A robot measures its travel with small sprung wheels that roll on the court. This part carries one wheel's encoder and moves up and down with it. Positions are from the wheel's axis, with the floor 29 mm below.

- Encoder: 20 mm pilot, 4 mm high, on the axis; three M3 threads on a 30 mm circle, one of them straight up.
- Ball carriage: centre 42 mm sideways and 21 mm up; four M3 threads, 20 mm apart across and 15 mm apart in height, 4 mm deep. Its face is level with the encoder's.
- A compression spring, 10 mm outside and 8.2 mm inside, stands over the axis and presses down from 21 mm up. Its upper seat is a fixed plate 46 mm up, with a 7.8 mm hole.
- Stroke: 7.65 mm each way.
- Encoder and wheel weigh 170 g.
- Quantity: 30 a year.

Encoder and carriage mount on one plane, so a flat plate does the whole job, and laser cutting gives every hole and edge in one pass. I use 4.76 mm 6061. It takes the full 4 mm of the encoder's pilot, and an M3x8 screw still reaches 3.2 mm into the carriage's 4 mm threads.

The spring needs a seat and a guide. The plate's upper edge is the seat. From it rises a finger 5 mm wide, which measures 6.9 mm across its corners, so it fits inside both the spring and the hole in the upper plate. It ends 56 mm above the axis. At the bottom of the stroke that is still 48.4 mm, so the finger never leaves the hole, whose lower edge is at 46.

The lower edge lies 19 mm below the axis. With the wheel fully down it would stay 2.3 mm above the floor's normal level. Outer corners are rounded to 4 mm, and the plate is tumbled.

The part in FreeCAD (millimetres):

```python
"""Odometer slider. Its y is the height over the floor."""

import math
import FreeCAD as App
import Part
from FreeCAD import Vector

HEM = 25
QUADRANTS = [(1, 1), (-1, 1), (-1, -1), (1, -1)]
BLOCK_HOLES = (15, 20)
SHORT_RAIL_L = 50
ODO_D = 58
ODO_POST_X = 42
ODO_PLATE_Y = 17
ODO_PLATE_T = 4.76
SPRING_FITTED = 25
SPRING_AT = Vector(0, ODO_PLATE_Y + ODO_PLATE_T / 2, HEM + SHORT_RAIL_L - SPRING_FITTED)
CLEAR = {3: 3.4, 4: 4.5, 5: 5.5, 6: 6.6}


def circle_of(d, count=4, start=45):
    return [(d / 2 * math.cos(a), d / 2 * math.sin(a)) for a in (math.radians(start + 360 * k / count) for k in range(count))]


ODO_BLOCK_Z = HEM + SHORT_RAIL_L / 2
ODO_BLOCK_SCREWS = [(ODO_POST_X + i * BLOCK_HOLES[1] / 2, ODO_BLOCK_Z + j * BLOCK_HOLES[0] / 2) for i, j in QUADRANTS]
ENCODER_SCREWS = circle_of(30, 3, 90)
ENCODER_PILOT = 20

seat, finger, near, far = SPRING_AT.z, HEM + SHORT_RAIL_L + 10, ODO_POST_X - 16, ODO_POST_X + 16
points = [
    (-22, 10), (22, 10), (22, ODO_BLOCK_Z - 14), (far, ODO_BLOCK_Z - 14), (far, ODO_BLOCK_Z + 14), (near, ODO_BLOCK_Z + 14),
    (near - 10, seat), (-22, seat),
]
outline = Part.makePolygon([Vector(x, y, 0) for x, y in points + points[:1]])
slider = Part.Face(outline).extrude(Vector(0, 0, ODO_PLATE_T))
slider = slider.makeFillet(4, [e for e in slider.Edges if e.BoundBox.ZLength > ODO_PLATE_T / 2])
slider = slider.fuse(Part.makeBox(5, finger - seat, ODO_PLATE_T, Vector(-2.5, seat, 0))).removeSplitter()

holes = [Part.makeCylinder(ENCODER_PILOT / 2 + 0.15, ODO_PLATE_T, Vector(0, ODO_D / 2, 0))]
for x, y in ENCODER_SCREWS:
    holes.append(Part.makeCylinder(CLEAR[3] / 2, ODO_PLATE_T, Vector(x, ODO_D / 2 + y, 0)))
for x, y in ODO_BLOCK_SCREWS:
    holes.append(Part.makeCylinder(CLEAR[3] / 2, ODO_PLATE_T, Vector(x, y, 0)))
slider = slider.cut(holes)

result = slider
Part.show(result)
```
